- Makes an inductive limit switch trip near the end of a slide's travel, and keeps it tripped until the carriage has stopped.
- The switch has two heads with 12 mm round faces, on tracks 32 mm apart. Only one head may see this piece.
- The heads sense steel up to 5 mm away. A gap of 2 to 4 mm is wanted.
- The carrier is a steel strip, 200 long and 2 thick, whose face lies 9 mm from the heads. On each head's track it has two 4.5 mm holes, 100 apart and centred on its length.
- From the trip point the carriage may run on for 67 mm, then press its buffers in by 14 mm.
- No force acts on it. The hall is dry.
- Yearly need: four.

An inductive head senses any metal, but aluminium only at about 0.4 of its range on steel, here 0.4 x 5 = 2 mm, too little for the gap. So the cam is steel, S235, laser-cut from 6 mm plate and zinc plated. The thickness leaves 9 - 6 = 3 mm to the head. The bare carrier beside it stays at 9 mm, outside the 5 mm range.

It is 12 mm wide, as wide as the head's face. Its edge then stays 20 mm clear of the other head's face.

The head must stay covered for 67 + 14 = 81 mm. At 200 mm the cam does that easily, and its ends lie flush with the carrier's, so setting the carrier's edge sets the trip point. Two M4 threads, 100 apart, take screws from behind the carrier, and no screw head stands in the heads' way.

CAD program (build123d, mm):

```python
"""Cam. Trips one head of the limit switch, a braking distance before the buffers; the carrier itself lies beyond the heads' range."""

from build123d import *

UP = (0, 0, 1)
BOTH = (-1, 1)
FLAG_L = 200
CAM_W = 12
CAM_T = 6
CAM_SCREWS = 100


def boss(points, way, d, length, mode=Mode.ADD):
    with Locations(*[Plane(origin=p, z_dir=way) for p in points]):
        Cylinder(d / 2, length, align=(Align.CENTER, Align.CENTER, Align.MIN), mode=mode)


def drill(points, way, d, depth):
    boss(points, way, d, depth, Mode.SUBTRACT)


def grid(dx, dy, z=0, x=0, y=0):
    return sorted({(x + i * dx / 2, y + j * dy / 2, z) for i in BOTH for j in BOTH})


def outline(points, plane=Plane.XY, radius=0):
    with BuildSketch(plane) as sketch:
        with BuildLine():
            Polyline(*points, close=True)
        make_face()
        if radius:
            fillet(sketch.vertices(), radius)
    return sketch.sketch


def rectangle(x0, x1, y0, y1, radius, plane=Plane.XY):
    return outline([(x0, y0), (x1, y0), (x1, y1), (x0, y1)], plane, radius)


length = FLAG_L

with BuildPart() as cam:
    extrude(rectangle(-length / 2, length / 2, -CAM_W / 2, CAM_W / 2, 1), CAM_T, UP)
    drill(grid(CAM_SCREWS, 0), UP, 4, CAM_T)

result = cam.part
```
